The underside of a trampoline's ring-shaped pad is made of six cloth panels. This piece joins two of them into a continuous ring.

- The panels are coated cloth, 0.5 mm thick. Their straight edges butt along a radial line, from 1,736 to 2,185 mm from the trampoline's centre.
- It is sewn to the underside of both panels, with at least 10 mm of lap on each.
- Springs, 25 mm across, run beside the joint. Their axes are about 70 mm to either side of it, and their tops touch the cloth.
- A steel box under the outer end of the joint leaves 4.5 mm of height.
- A 4 mm cord, which laces the safety net to the bed's edge, crosses under the joint 1,851 mm from the centre. Its top touches the cloth.
- It gets damp and is tugged whenever the pad shifts.
- 300,000 a year.

Since the panels butt, a strip across the joint has to carry the pull from one to the other. Polyester webbing does that and needs no hem: it is hot-cut to length, which also seals the ends.

It is 38 mm wide, so 19 mm lies on each panel. That is room for a seam 10 mm from the joint with cloth left beyond the stitches. The nearest springs begin about 58 mm from the joint, so the webbing lies between them and they don't rub it. At 1 mm thick it also clears the steel box below. The lacing cord does touch it: the soft pad yields there by the webbing's 1 mm, and polyester webbing stands such light rubbing well.

The length is 448 mm, the full joint, so that no open end is left to start a tear.

The part in FreeCAD (millimetres):

```python
"""Liner tape.

X runs outward along the joint from its inner end, 1,736 mm from the trampoline's centre; Y is up, and Z lies across the joint.
"""

import FreeCAD as App
import Part
from FreeCAD import Vector
from math import acos, cos, degrees, radians, sin, sqrt

BOX_Z = 850
RING_D = 42
RING_WALL = 1.5
BOX = 48
BOX_WALL = 2.7
BOX_UNDER = BOX_Z - BOX / 2
RING_Z = BOX_UNDER + BOX_WALL + RING_D / 2  # the trampoline's ring is a tube that lies on the floor of the steel boxes
SPRING_D = 25
HOLE_D, HOLE_TILT = 9, 20  # one hole a spring, tilted inward, so that the spring swings 30 degrees down and 20 up
HOLE_EDGE = (
    sqrt((RING_D / 2 - RING_WALL) ** 2 - HOLE_D ** 2 / 4) * cos(radians(HOLE_TILT))
    - HOLE_D / 2 * sin(radians(HOLE_TILT))
)  # where the hook bears, above the tube's centre
SPRING_Z = RING_Z + HOLE_EDGE
V_WIRE = 5
WEB_T = 1
BINDING_H = 4
BED_Z = SPRING_Z + WEB_T + (V_WIRE + BINDING_H) / 2
CLOTH = 0.5
PLY = 10
LINER_Z = SPRING_Z + SPRING_D / 2
PAD_TOP = LINER_Z + CLOTH + 2 * PLY
PAD_IN_R, PAD_OUT_R, PAD_IN_Z, SKIRT_Z = 1735, 2200, BED_Z + 6, 790
PAD_IN_ROUND, PAD_OUT_ROUND, SKIRT_SLOPE, TAPE_W = 60, 50, 85, 38


def rise(angle, radius):
    """How far a bend carries a centre line sideways."""
    return radius * (1 - cos(radians(angle)))


def run(angle, radius):
    """How far a bend carries a centre line forward."""
    return radius * sin(radians(angle))


PAD_RISE = degrees(acos(1 - (PAD_TOP - PAD_IN_Z) / PAD_IN_ROUND))
SKIRT = (PAD_TOP - SKIRT_Z - rise(SKIRT_SLOPE, PAD_OUT_ROUND)) / sin(radians(SKIRT_SLOPE))
FLAT_IN_R = PAD_IN_R + run(PAD_RISE, PAD_IN_ROUND)
FLAT_OUT_R = PAD_OUT_R - run(SKIRT_SLOPE, PAD_OUT_ROUND) - SKIRT * cos(radians(SKIRT_SLOPE))


def pad_radii(down):
    """The inner and outer radius of the room in the cover, so far below its top."""
    return FLAT_IN_R - sqrt(down * (2 * PAD_IN_ROUND - down)), FLAT_OUT_R + sqrt(down * (2 * PAD_OUT_ROUND - down))


LINER_R = pad_radii(2 * PLY)
LINER_TAPE = LINER_R[1] - LINER_R[0]

width = TAPE_W
thickness = WEB_T

result = Part.makeBox(LINER_TAPE, thickness, width, Vector(0, -thickness / 2, -width / 2))
Part.show(result)
```
